This part closes the gear room of a sail winch servo and hangs the unit in the boat. Millimetres; x from the case's middle, z from its underside.

- Sits at z 26 on a 40.5×20.2 deck with lips 1.2 inside.
- Tray face z 26, opening 41×20.5; four fixings on 49.2×9.5 with 4.5 rubber bushes.
- Output shaft, x 10: bearing 10×3 from z 33.2, floating, 180 N sideways. Above it an O-ring, 0.8 cord in a 5.2 groove, z 36.6 to 37.7. A hub turns above z 38.5.
- Centre shaft, x −1.25: 2 across, top z 35.25, in a bush 4×1.8 from z 33.25.
- Gear post, x −10.25: 1.5 across, top z 34.6, to be steadied.
- Largest gear: 17.2 across about x 10, z 27.2 to 30.35.
- Case screws from below: thread-forming, 2 across, (±17.7, ±7.5), tips z 31.7.
- Line pull: 60 N at z 48.45.
- Salt spray; 10,000 a year.

Shaft seats, screw holes and mounting tabs all belong to one piece here, which suits an ABS injection moulding with walls of about 1.2 mm.

The 17.2 mm gear sets the width: the room is 17.86 mm wide, so it clears by about 0.3 mm a side. The roof rises to z 36.3 over the shafts, to make room for their seats. A 12.4 mm neck carries on to z 37.8, and its 6.5 mm hole squeezes the O-ring.

The bearing has 0.05 mm of play and 0.2 mm of end float, so it never fights the one that locates the shaft. The bush is gripped by 0.05 mm, and the post is only steadied.

The tabs are 2.7 mm thick, each with a central rib running up to the case wall. A 60 N pull along the case bends them to 27 N × 4.35 mm / 15.7 mm³, or 7.5 MPa at the rib's crest; one across it is harder on them and needs a test. The screw holes are blind, so no water follows the threads.

The model, in FreeCAD:

```python
"""Gear cover."""

import math
import FreeCAD as App
import Part
from FreeCAD import Vector

CASE_L, CASE_W, CASE_R = 40.5, 20.2, 1.7
DECK_TOP = 26.0
SHOULDER = 34.2
ROOF = 36.3
NECK_TOP = 37.8
DRAFT, FINE_DRAFT = 1.0, 0.6
WALL = 1.2
LEAD_IN = 0.3  # at the mouth of the output shaft's hole
LIP_OUT = 1.2
LIP_PLAY = 0.03
SCREW_X = 17.7
SCREW_Y = 7.5
SCREW_L = 30
SCREW_PILOT = 1.6
SCREWS = [(i * SCREW_X, j * SCREW_Y) for i in (-1, 1) for j in (-1, 1)]
OUT_X, CENTRE_X, MOTOR_X = 10.0, -1.25, -10.25
HEAD_SEAT = 1.7
POST_FOOT = 26.6
PIN_BOSS_D = 4.0
TAB_SPAN, TAB_W, TAB_T, TAB_R = 55.6, 17.8, 2.7, 1.2
MOUNT_X, MOUNT_Y, MOUNT_D, MOUNT_SLOT = 49.2, 9.5, 4.5, 2.7  # standard servo tray pattern
RIB_T, RIB_H, RIB_TOE, RIB_BLEND = 1.6, 2.7, 26.7, 0.2
TOP_W, RAMP_FOOT, RAMP_TOP, NECK_D = 18.3, -16.5, -14.5, 12.4
LABEL_X = -8.15
LABEL_L = 10.0
LABEL_W = 15.0
LABEL_SINK = 0.3
LABEL_SINK_R = 0.2
GROOVE_R, GROOVE_W, GROOVE_DEPTH, GROOVE_BLEND = 3.25, 0.9, 0.25, 0.9
BOSS_FACE, SHAFT_HOLE = 33.25, 6.5
END_PLAY = 0.2
CENTRE_L = 14
CENTRE_FOOT = 21.25
CENTRE_RELIEF = 2.4
BUSH_D = 4.0
BUSH_L = 1.8
PIN_D = 1.5
PIN_L = 8
SEAT_GRIP, SEAT_PLAY = 0.05, 0.05  # on the diameter, in moulded seats that grip and in those that only steady
BEARING_OD = 10
BEARING_W = 3
UPPER_BEARING = 33.2
HALF_L, HALF_W = CASE_L / 2, CASE_W / 2


def outline(corners, z):
    """A closed wire at height z round square corners (x, y, r), each rounded to its r."""
    arcs = []
    for k, (x, y, r) in enumerate(corners):
        corner = Vector(x, y, z)
        last, following = corners[k - 1], corners[(k + 1) % len(corners)]
        back = (Vector(last[0], last[1], z) - corner).normalize()
        ahead = (Vector(following[0], following[1], z) - corner).normalize()
        middle = corner + (back + ahead) * (r * (1 - math.sqrt(0.5)))
        arcs.append((corner + back * r, middle, corner + ahead * r))
    edges = []
    for k, (start, middle, end) in enumerate(arcs):
        edges.append(Part.Arc(start, middle, end).toShape())
        edges.append(Part.LineSegment(end, arcs[(k + 1) % len(arcs)][0]).toShape())
    return Part.Wire(edges)


def rounded_rectangle(length, width, r, z, x=0.0):
    a, b = length / 2, width / 2
    return outline([(x - a, -b, r), (x + a, -b, r), (x + a, b, r), (x - a, b, r)], z)


def case_plan(z, inset=0.0):
    return rounded_rectangle(CASE_L - 2 * inset, CASE_W - 2 * inset, max(CASE_R - inset, 0.4), z)


def room_plan(z, inset, boss_r, blend):
    """The inside of a layer: its plan less the wall and the four screw bosses."""
    x, y = HALF_L - inset, HALF_W - inset
    bx, by = SCREW_X - boss_r, SCREW_Y - boss_r
    return outline([(x, -by, blend), (x, by, blend), (bx, by, boss_r),
                    (bx, y, blend), (-bx, y, blend), (-bx, by, boss_r),
                    (-x, by, blend), (-x, -by, blend), (-bx, -by, boss_r),
                    (-bx, -y, blend), (bx, -y, blend), (bx, -by, boss_r)], z)


def top_plan(z, inset, start):
    """The raised top: square at the motor end, half round about the output."""
    r = TOP_W / 2 - inset
    a, b = Vector(start, -r, z), Vector(OUT_X, -r, z)
    c, d = Vector(OUT_X, r, z), Vector(start, r, z)
    return Part.Wire([Part.LineSegment(a, b).toShape(),
                      Part.Arc(b, Vector(OUT_X + r, 0, z), c).toShape(),
                      Part.LineSegment(c, d).toShape(),
                      Part.LineSegment(d, a).toShape()])


def seat(x, y, d, mouth, floor, lead_in=0.2, draft=0.0):
    """A cored hole with a lead-in, from the height of its mouth up to that of its floor; d is its size half way."""
    lean = (floor - mouth) / 2 * math.tan(math.radians(draft))
    profile = Part.makePolygon([Vector(0, 0, mouth), Vector(d / 2 + lean + lead_in, 0, mouth),
                                Vector(d / 2 + lean, 0, mouth + lead_in), Vector(d / 2 - lean, 0, floor),
                                Vector(0, 0, floor), Vector(0, 0, mouth)])
    hole = Part.Face(profile).revolve(Vector(0, 0, 0), Vector(0, 0, 1), 360)
    return hole.translated(Vector(x, y, 0))


def groove_plan():
    """The groove that bows round the centre shaft."""
    def at(x, y):
        return Vector(CENTRE_X + x, y, ROOF)

    half, inner = GROOVE_W / 2, GROOVE_R - GROOVE_W
    outer_y = math.sqrt(GROOVE_R ** 2 - half ** 2)
    # centre of the blend between the straight side and the inner arc
    bx = GROOVE_BLEND - half
    by = math.sqrt((inner + GROOVE_BLEND) ** 2 - bx ** 2)
    turn = math.atan2(by, bx) / 2
    mx, my = bx - GROOVE_BLEND * math.cos(turn), by - GROOVE_BLEND * math.sin(turn)
    share = inner / (inner + GROOVE_BLEND)
    tx, ty = bx * share, by * share
    return Part.Wire([
        Part.LineSegment(at(-half, HALF_W * 2 / 2), at(half, HALF_W)).toShape(),
        Part.LineSegment(at(half, HALF_W), at(half, outer_y)).toShape(),
        Part.Arc(at(half, outer_y), at(GROOVE_R, 0), at(half, -outer_y)).toShape(),
        Part.LineSegment(at(half, -outer_y), at(half, -HALF_W)).toShape(),
        Part.LineSegment(at(half, -HALF_W), at(-half, -HALF_W)).toShape(),
        Part.LineSegment(at(-half, -HALF_W), at(-half, -by)).toShape(),
        Part.Arc(at(-half, -by), at(mx, -my), at(tx, -ty)).toShape(),
        Part.Arc(at(tx, -ty), at(inner, 0), at(tx, ty)).toShape(),
        Part.Arc(at(tx, ty), at(mx, my), at(-half, by)).toShape(),
        Part.LineSegment(at(-half, by), at(-half, HALF_W)).toShape(),
    ])


def cover_skin():
    tab_top = DECK_TOP + TAB_T
    tabs = Part.Face(rounded_rectangle(TAB_SPAN, TAB_W, TAB_R, DECK_TOP)).extrude(Vector(0, 0, TAB_T))
    mounts = []
    for y in (-MOUNT_Y / 2, MOUNT_Y / 2):
        mounts.append(Part.makeCylinder(MOUNT_D / 2, TAB_T, Vector(MOUNT_X / 2, y, DECK_TOP)))
        mounts.append(Part.makeBox(TAB_SPAN - MOUNT_X, MOUNT_SLOT, TAB_T,
                                   Vector(MOUNT_X / 2, y - MOUNT_SLOT / 2, DECK_TOP)))
    mounts += [m.rotated(Vector(0, 0, 0), Vector(0, 0, 1), 180) for m in mounts]
    tabs = tabs.cut(mounts).removeSplitter()
    tabs = tabs.makeFillet(0.25, [e for e in tabs.Edges
                                  if e.BoundBox.ZLength > TAB_T / 2
                                  and abs(e.CenterOfMass.x) > TAB_SPAN / 2 - 0.01
                                  and abs(e.CenterOfMass.y) < MOUNT_Y / 2 + MOUNT_SLOT / 2 + 0.01])
    tabs = tabs.makeFillet(0.2, [e for e in tabs.Edges if e.CenterOfMass.z > tab_top - 0.01])

    points = [(-RIB_TOE, DECK_TOP), (RIB_TOE, DECK_TOP), (RIB_TOE, tab_top - 0.01), (HALF_L - 0.2, tab_top + RIB_H),
              (0.2 - HALF_L, tab_top + RIB_H), (-RIB_TOE, tab_top - 0.01), (-RIB_TOE, DECK_TOP)]
    ribs = Part.Face(Part.makePolygon([Vector(x, -RIB_T / 2, z) for x, z in points])).extrude(Vector(0, RIB_T, 0))
    ribs = ribs.makeFillet(RIB_BLEND, [e for e in ribs.Edges
                                       if e.BoundBox.YLength < 0.01 and e.CenterOfMass.z > tab_top])

    lean = (ROOF - SHOULDER) * math.tan(math.radians(2 * DRAFT))
    top = Part.makeLoft([top_plan(SHOULDER, 0, RAMP_FOOT), top_plan(ROOF, lean, RAMP_FOOT + lean)], True, True)
    points = [(RAMP_FOOT, SHOULDER), (RAMP_TOP, ROOF), (RAMP_FOOT, ROOF), (RAMP_FOOT, SHOULDER)]
    ramp = Part.Face(Part.makePolygon([Vector(x, -HALF_W, z) for x, z in points])).extrude(Vector(0, CASE_W, 0))
    top = top.cut(ramp).removeSplitter()
    top = top.makeFillet(0.3, [e for e in top.Edges
                               if e.CenterOfMass.z > ROOF - 0.01
                               or (e.CenterOfMass.z > SHOULDER + 0.01 and e.CenterOfMass.x < RAMP_TOP)])

    lean = (SHOULDER - DECK_TOP) * math.tan(math.radians(DRAFT))
    case = Part.makeLoft([case_plan(DECK_TOP), case_plan(SHOULDER, lean)], True, True)
    case = case.makeFillet(0.5, [e for e in case.Edges if e.CenterOfMass.z > SHOULDER - 0.01])
    skin = case.fuse([tabs, ribs, top]).removeSplitter()

    neck = Part.makeCylinder(NECK_D / 2, NECK_TOP - ROOF, Vector(OUT_X, 0, ROOF))
    neck = neck.makeFillet(0.2, [e for e in neck.Edges if e.CenterOfMass.z > NECK_TOP - 0.01])
    skin = skin.fuse(neck).removeSplitter()

    label = Part.Face(rounded_rectangle(LABEL_L + 0.6, LABEL_W + 0.6, LABEL_SINK_R, ROOF, LABEL_X))
    skin = skin.cut(label.extrude(Vector(0, 0, -LABEL_SINK)))
    groove = Part.Face(groove_plan()).extrude(Vector(0, 0, -GROOVE_DEPTH))
    return skin.cut(groove).removeSplitter()


ceiling, bearing_top = ROOF - WALL, UPPER_BEARING + BEARING_W + END_PLAY  # the lower bearing locates the shaft; this one floats
room = Part.makeLoft([room_plan(z, LIP_OUT - LIP_PLAY + lean, 1.8 + lean, 0.4)
                      for z, lean in ((DECK_TOP, 0), (SHOULDER - WALL, 0.07))], True, True)
upper = Part.Face(top_plan(SHOULDER - WALL, WALL, RAMP_TOP + 0.5)).extrude(Vector(0, 0, ROOF - SHOULDER))
room = room.fuse(upper).removeSplitter()
room = room.cut([Part.makeCylinder(r, ceiling - BOSS_FACE, Vector(x, 0, BOSS_FACE))
                 for x, r in ((OUT_X, BEARING_OD / 2 + WALL), (CENTRE_X, BUSH_D / 2 + WALL), (MOTOR_X, PIN_BOSS_D / 2))])

cover = cover_skin().cut(room)
cover = cover.cut([
    seat(OUT_X, 0, BEARING_OD + SEAT_PLAY, BOSS_FACE, bearing_top, 0.3),
    seat(CENTRE_X, 0, BUSH_D - SEAT_GRIP, BOSS_FACE, BOSS_FACE + BUSH_L),
    seat(CENTRE_X, 0, CENTRE_RELIEF, BOSS_FACE + BUSH_L, CENTRE_FOOT + CENTRE_L + END_PLAY, 0.1),
    seat(MOTOR_X, 0, PIN_D + SEAT_PLAY, BOSS_FACE, POST_FOOT + PIN_L + END_PLAY),
    seat(OUT_X, 0, SHAFT_HOLE, bearing_top, NECK_TOP, LEAD_IN, DRAFT),
    *[seat(x, y, SCREW_PILOT, DECK_TOP, HEAD_SEAT + SCREW_L + 1, draft=FINE_DRAFT) for x, y in SCREWS],
])

result = cover.removeSplitter()
Part.show(result)
```
